A lift arm's upper link is split into two side members so that the hoist chain and its load cell can pass between them. Design one side member; both are the same, 120 a year in all.

It spans the 832 mm between two upright steel end plates. Each plate is 267 mm wide and 88 mm high, and the member's centreline meets it 101.6 mm to one side of the middle. Leave an edge all round for joining. In the gap, the load cell and its cable fitting reach up to 52 mm from the middle, and they sway a little.

The two members share a pull of up to 0.9 kN at rated load and carry their own weight. People will bump into the link and push on it sideways. It is painted with the rest of the link.

Half of 0.9 kN is next to nothing, so the space between the plates settles the shape. I choose rectangular S355 tube, 50.8 mm wide and 76.2 mm high, sawn square to 832 mm and welded to both plates.

Its inner face lies at 101.6 − 25.4 = 76.2 mm, which leaves 24 mm beside the load cell's fitting. Its outer face is 6.5 mm inside the plate's edge, and there are 5.9 mm above and below: room for a fillet weld all round.

With a 3.18 mm wall the section is about 730 mm², so the pull gives 0.6 MPa. The wall is far heavier than the pull needs. A closed tube also resists a sideways push better than a flat bar of the same weight.

The welds seal both ends, so one 6 mm hole in the underside lets hot air out while the last seam is closed.

The model, in CadQuery:

```python
"""Fork tube."""

import cadquery as cq

FORK_TUBE = (50.8, 76.2, 3.18, 9.5)
VENT = 6  # in tubes that the welds close
X_FORK = (-1237, -381)
END_PLATE = (267, 88, 12)

FORK_LENGTH = X_FORK[1] - X_FORK[0] - 2 * END_PLATE[2]
width, height, wall, corner = FORK_TUBE
length = FORK_LENGTH

bore = (
    cq.Workplane("XY")
    .box(length, width - 2 * wall, height - 2 * wall)
    .edges("|X")
    .fillet(corner - wall)
)
vent = (
    cq.Workplane("XY", origin=(0, 0, -height / 2))
    .circle(VENT / 2)
    .extrude(height / 2)
)

tube = (
    cq.Workplane("XY")
    .box(length, width, height)
    .edges("|X")
    .fillet(corner)
    .cut(bore)
    .cut(vent)
)

result = tube
```
